- Clear window of an overhead aisle panel, lying on foam tape on a steel frame.
- Datum: window centre. The frame's opening is 506 × 1038 mm; the tape runs 4 to 13 mm outside it.
- Fourteen steel spacers, 8 mm in diameter, pass through the pane: x ±273 at y ±144 and ±432; y ±539 at x 0 and ±212.
- The spacers hold steel clamping strips 6 mm above the frame. The 3 mm tape seals when squeezed by 25 to 45%.
- The strips press out to x ±288 and y ±554. The frame's edges stand at x ±289.5.
- Sag under its own weight at most 4 mm; mass at most 4 kg.
- Assembled at 20 °C, used up to 60 °C.
- 2,000 a year.

Mass rules out glass: 4 mm thick, it would weigh 6.4 kg. Extruded acrylic weighs 3.0 kg. Bending as a strip across the window, it sags just under 3 mm at 4 mm thick, and about 5 mm at 3 mm thick. The 4 mm sheet also leaves 2 mm for the tape, a squeeze of one third.

The outline is 576 × 1108 mm, out to the strips' outer edges, with 1.5 mm to spare at the frame's sides. Corners are R10.

Acrylic outgrows steel by 579 × 58×10⁻⁶ × 40 = 1.3 mm at the furthest spacer. The holes are 12 mm, so each spacer has 2 mm all round and never loads the pane. They still leave 9 mm of acrylic to the edge.

A router cuts holes and outline, because it leaves no heat stress round the holes, where acrylic would craze.

The model, in CadQuery:

```python
"""Pane."""

import cadquery as cq

WINDOW_L = 1038
WINDOW_W = 506
STUD_MARGIN = 20
SIDE_STUDS, SIDE_PITCH = 4, 288
END_STUDS, END_PITCH = 3, 212
PANE_T, PANE_LAP, PANE_R = 4, 35, 10
SPACER_D = 8
PANE_HOLE = SPACER_D + 4  # room for the acrylic to grow by 40 K
SIDE_X, END_Y = WINDOW_W / 2 + STUD_MARGIN, WINDOW_L / 2 + STUD_MARGIN
PANE_L, PANE_W = WINDOW_L + 2 * PANE_LAP, WINDOW_W + 2 * PANE_LAP
SIDES = (-1, 1)


def row(count, pitch):
    return [(i - (count - 1) / 2) * pitch for i in range(count)]


STUDS = [(s * SIDE_X, y) for s in SIDES for y in row(SIDE_STUDS, SIDE_PITCH)] + [(x, s * END_Y) for s in SIDES for x in row(END_STUDS, END_PITCH)]

result = (
    cq.Workplane("XY")
    .rect(PANE_W, PANE_L)
    .extrude(-PANE_T)
    .edges("|Z")
    .fillet(PANE_R)
    .faces(">Z")
    .workplane(origin=(0, 0, 0))
    .pushPoints(STUDS)
    .hole(PANE_HOLE)
)
```
